- Interface between a gantry's ram and whatever gripper the user buys.
- Datum: the centre of the gripper's face.
- Gripper side, to ISO 9409-1-100-6-M8: recess 63 H7, 6 mm deep; six M8 on a 100 mm circle, the first at 30°; one 8 mm dowel hole at (50, 0). The gripper's flange is 125 mm across and must lie flat.
- Ram side: a ground foot 139.7 mm square and 12.25 thick, with M8 threads at (±52, ±52) and 8 mm dowels at (25, 58) and (-25, -58).
- Nothing may stand out beyond the ram's outline.
- Carries 50 kg; an emergency stop adds 3.3 kN sideways.
- Must be replaceable after a crash.
- Needed: 60 a year. Coolant mist.

A crash dents this face first, so it is a loose plate and not part of the ram. S235 will do: the loads are small for six M8, and the threads last longer than in aluminium.

The blank is laser-cut to the ram's own 139.7 mm square and then milled to 18 mm. I face the ram side first. Gripper face, recess and all holes follow in one set-up, so they share one datum.

The thickness comes from the corner screws. Their heads must lie below the gripper's face, so they are sunk 8.5 mm, which leaves 9.5 mm of steel under them. It also gives the gripper's M8 threads 18 mm.

A 0.5 mm chamfer at the recess leads the gripper's spigot in. Of the two dowel holes, the one at (25, 58) is round and places the plate; the one at (-25, -58) is a slot 8.04 mm wide and 9 mm long that points at the other dowel, and only keeps the plate from turning. As plate and foot are drilled apart, two round holes might need reaming at the first fitting, and again for every spare after a crash: an m6 dowel in an H7 hole has at most 0.009 mm of play, too little for errors in the 126.3 mm between the two. The slot gives the second dowel 0.49 mm each way along that line, so a spare goes on without reaming. Paint leaves seats and threads bare.

CAD program (CadQuery, mm):

```python
"""Tool plate. The gripper's face is z = 0."""

import math
import cadquery as cq


def grid(xs, ys):
    return [(x, y) for x in xs for y in ys]


def both(size):
    return (-size, size)


def ring(count, circle, start=0):
    return [(circle / 2 * math.cos(a), circle / 2 * math.sin(a)) for a in (math.radians(start + 360 * k / count) for k in range(count))]


CLEAR = {4: 4.5, 5: 5.5, 6: 6.6, 8: 9, 10: 11, 12: 12.5, 16: 17.5}
SINK = {6: (11, 6.5), 8: (14, 8.5)}  # counterbores: diameter, depth
LEAD_IN = 0.5
PIN = 8
PIN_SLOT = (9, 8.04)  # length and width: the second dowel stands in a slot that points at the first
RAM = 139.7
RAM_WALL = 3.175
TOOL_T, TOOL_RECESS, TOOL_RECESS_DEEP, TOOL_CIRCLE, TOOL_PIN = 18, 63, 6, 100, 8  # ISO 9409-1-100-6-M8
TOOL_SCREWS, TOOL_DOWEL = ring(6, TOOL_CIRCLE, 30), (TOOL_CIRCLE / 2, 0)
RAM_FOOT_SCREWS, RAM_FOOT_DOWELS = grid(both(52), both(52)), [(25, 58), (-25, -58)]  # hold the tool plate


def ram_end(t):
    return cq.Workplane("XY").rect(RAM, RAM).extrude(t).edges("|Z").fillet(2 * RAM_WALL)


sink_d, sink_depth = SINK[8]
(x0, y0), (x1, y1) = RAM_FOOT_DOWELS

plate = (
    ram_end(TOOL_T)
    .pushPoints([(0, 0)])
    .circle(TOOL_RECESS / 2)
    .cutBlind(TOOL_RECESS_DEEP)
    .faces("<Z")
    .edges(cq.selectors.RadiusNthSelector(-1))
    .chamfer(LEAD_IN)
)
plate = (
    plate
    .pushPoints(TOOL_SCREWS).circle(8 / 2).cutBlind(TOOL_T)
    .pushPoints([TOOL_DOWEL]).circle(TOOL_PIN / 2).cutBlind(TOOL_T)
    .pushPoints(RAM_FOOT_SCREWS).circle(CLEAR[8] / 2).cutBlind(TOOL_T)
    .pushPoints(RAM_FOOT_SCREWS).circle(sink_d / 2).cutBlind(sink_depth)
    .pushPoints([(x0, y0)]).circle(PIN / 2).cutBlind(TOOL_T)
    .pushPoints([(x1, y1)])
    .slot2D(*PIN_SLOT, angle=math.degrees(math.atan2(y0 - y1, x0 - x1)))
    .cutBlind(TOOL_T)
)

result = plate
```
